The long sides of a motor-driven slide stand open, and fingers could reach the ball screw inside. Design the cover for one side. 400 a year.

Datum: lower edge of the slide's side face, midway along its length.
- The slide is 410 mm long, ends included. Its side face is flat.
- M3 threads to fix to: 200 mm either way at heights 16 and 38 mm, in the end pieces; 41 mm either way at height 5 mm, in the base.
- The moving carriage reaches out over the cover. Its arm's underside is 50 mm up, and its outer face stands 2 mm out from the slide's side face.
- The slide's top cover ends 66 mm up and 15 mm in from the side face. The ball screw, 16 mm thick, runs 33 mm up and 71 mm in.
- On one side, the bracket that carries the slide ends 4 mm off the side face, from 15 mm one way of the middle to 169 mm the other.
- The cover must come off with the slide in place.
- Workshop air with grinding dust; hands touch the outside.

This is a flat guard, so I keep it flat: 5052 sheet, laser-cut to 410 x 48 mm. It spans the slide from end to end and stops 2 mm below the carriage's arm, so that the two can't rub.

The thickness is 2 mm. That brings its outside level with the carriage's outer face, so the arm doesn't stand back from it or overhang it. It also lets a sheet held along its lower edge and at its ends stay straight without a fold.

Six 3.8 mm holes match the M3 threads. The 0.4 mm of play each way takes up the tolerance between three separately made neighbours. All screws go in from outside, so the slide stays put when the cover comes off. On the bracket's side the cover can't be pulled straight off: it slides out lengthwise, 2 mm of sheet in a 4 mm gap, and the lower screw inside the bracket takes a long hex key. The hole pattern is symmetrical end to end, so the same piece serves either side.

This cover alone doesn't keep fingers off the ball screw. Above it, the arm's slot stays open ahead of and behind the carriage: 18 mm up and 15 mm in, so 24 mm wide, with the screw 57 mm inside at the nearest, where ISO 13857 asks for 850 mm behind a slot this wide and more than 65 mm long. The arm needs that slot, so the guard goes on the screw: I ask the slide's designer for a fabric bellows on each side of its nut, at most 38 mm across, that closes to 27 mm and opens to 139 mm. The motor coupling on the screw's end turns within reach of the same slot, so I ask for a fixed split sleeve round it too, 38 mm long, 28 mm inside and at most 38 mm outside. The slide mustn't run without them.

CAD program (build123d, mm):

```python
"""Cross side cover, drawn lying flat: y is the height above the slide's lower edge, z points out from its side face."""

import itertools
from build123d import *

def both(v, about=0):
    return (about - v, about + v)


def grid(x, y, z):
    """All points with these coordinates; each may be one number or several."""
    return list(itertools.product(*(v if isinstance(v, (tuple, list)) else (v,) for v in (x, y, z))))


SLIDE_FLOOR = 10
END_CAP_T = 10
SIDE_T = 2
SIDE_H = 48
CROSS_SLIDE = dict(length=410, carriage=146, at=108, range=[-20, 80], rail=280, mounts=(both(25), (84, 172)), mount=6)
SIDE_SCREW_Z = (16, 38)


def side_screw_places(slide):
    return (slide["length"] * 0.4, slide["length"] * 0.6)


def side_cover_holes(slide):
    return [*grid(both(slide["length"] / 2 - END_CAP_T / 2), SIDE_SCREW_Z, 0), *grid([y - slide["length"] / 2 for y in side_screw_places(slide)], SLIDE_FLOOR / 2, 0)]


slide = CROSS_SLIDE

with BuildPart() as part:
    with BuildSketch():
        Rectangle(slide["length"], SIDE_H, align=(Align.CENTER, Align.MIN))
        with Locations(*side_cover_holes(slide)):
            Circle(1.9, mode=Mode.SUBTRACT)
    extrude(amount=SIDE_T)

result = part.part
```
